We need the fixed axle for a free-rolling rover wheel. Datum z = 0 is the wheel's inner end.

- Leg: from z −17.5 to −8, bore 7 mm; an M2 set screw enters at z −11.5.
- A 5 mm rod slides in from the leg's side and reaches z 13.5.
- Ball bearings with 12 mm bores sit at z 3 to 7 and z 40 to 45, and must stay on.
- The turning hub has an 18 mm bore from z 0 to 7. Abrasive dust must not reach the bearings there, and a rubbing seal would drag too much.

A landing puts 410 N on the wheel at z 58. To balance the rover, the axle should weigh 25 to 32 g. Ten a year.

The rod takes the core of the axle just where the bending is worst. At the leg's face 410 N × 66 mm gives 27 N m, and a 7.04 mm spigot with a 5.1 mm bore sees 1,090 MPa. So spigot and sleeve are one piece of 420 steel, hardened to 48 HRC, which yields at about 1,300 MPa. The margin is slim, and the corner at the leg needs a test.

A grooved flange of 17.6 mm runs 0.2 mm clear of the hub's bore as a labyrinth without friction. The 12 mm bearing seats are ground, and a circlip groove at z 45 keeps the outer bearing on.

Beyond z 2 the bore widens to 8.5 mm. This sets the mass: 3.6 cm³ of steel is about 28 g.

The model, in CadQuery:

```python
"""Idler sleeve. Hardened, in one piece with its spigot."""

import cadquery as cq

LEG_W = 9.5
SPIGOT_D = 7
SPIGOT_L = 9
SPIGOT_SCREW = 6
ROD_SOCKET = 5.1
NECKS = (1, 8)  # gap between leg and wheel, front and rear
HUB_BEARING, OUTER_BEARING, HUB_BEARING_Z = (12, 18, 4), (12, 21, 5), (3, 40)  # 6701 and 6801: 170 and 580 N in a landing, of 530 and 1,040
SLEEVE_FLANGE, SLEEVE_SHOULDER, SLEEVE_NECK = 17.6, 13.6, 9
IDLER_BORE, IDLER_FLOOR = 8.5, 2  # so bored, a rear axle weighs what a front one does with its motor, and the rover leaves level
LABYRINTH = (15, 0.8)  # the groove's floor, and the width of the groove and of each land
SLEEVE_L = (51.5, 48)
CLIP_GROOVE = 11.5
CLIP_SLOT = 1.1
BREAK = 0.3  # lead-in chamfer
PRESS = 0.04

CLIP_Z = HUB_BEARING_Z[1] + OUTER_BEARING[2]
SPIGOT_KEYS = [SPIGOT_SCREW - LEG_W - neck for neck in NECKS]  # where the set screw enters

# z = 0 is the wheel's narrow end. The grooved flange is the labyrinth.
neck, length, seat, (floor, land) = -NECKS[1], SLEEVE_L[1], HUB_BEARING[0], LABYRINTH
spigot, tail = SPIGOT_D + PRESS, seat - 0.02

# Both lists are (diameter, z), rising.
outside = [
    (spigot - 2 * BREAK, neck - SPIGOT_L), (spigot, neck - SPIGOT_L + BREAK),
    (spigot, neck - 0.2), (spigot + 0.4, neck),
    (SLEEVE_NECK, neck), (SLEEVE_NECK, 0),
    (SLEEVE_FLANGE, 0), (SLEEVE_FLANGE, land),
    (floor, land), (floor, 2 * land),
    (SLEEVE_FLANGE, 2 * land), (SLEEVE_FLANGE, 3 * land),
    (SLEEVE_SHOULDER, 3 * land), (SLEEVE_SHOULDER, HUB_BEARING_Z[0]),
    (seat, HUB_BEARING_Z[0]), (seat, CLIP_Z),
    (CLIP_GROOVE, CLIP_Z), (CLIP_GROOVE, CLIP_Z + CLIP_SLOT),
    (tail, CLIP_Z + CLIP_SLOT), (tail, length - 0.2), (tail - 0.4, length),
]
inside = [
    (ROD_SOCKET + 2 * BREAK, neck - SPIGOT_L), (ROD_SOCKET, neck - SPIGOT_L + BREAK),
    (ROD_SOCKET, IDLER_FLOOR),
    (IDLER_BORE, IDLER_FLOOR), (IDLER_BORE, length),
]

sleeve = (
    cq.Workplane("XZ")
    .polyline([(d / 2, z) for d, z in outside + inside[::-1]])
    .close()
    .revolve(360, (0, 0), (0, 1))
)
screw_hole = cq.Workplane("YZ").center(0, SPIGOT_KEYS[1]).circle(2.1 / 2).extrude(SPIGOT_D)

result = sleeve.cut(screw_hole)
```
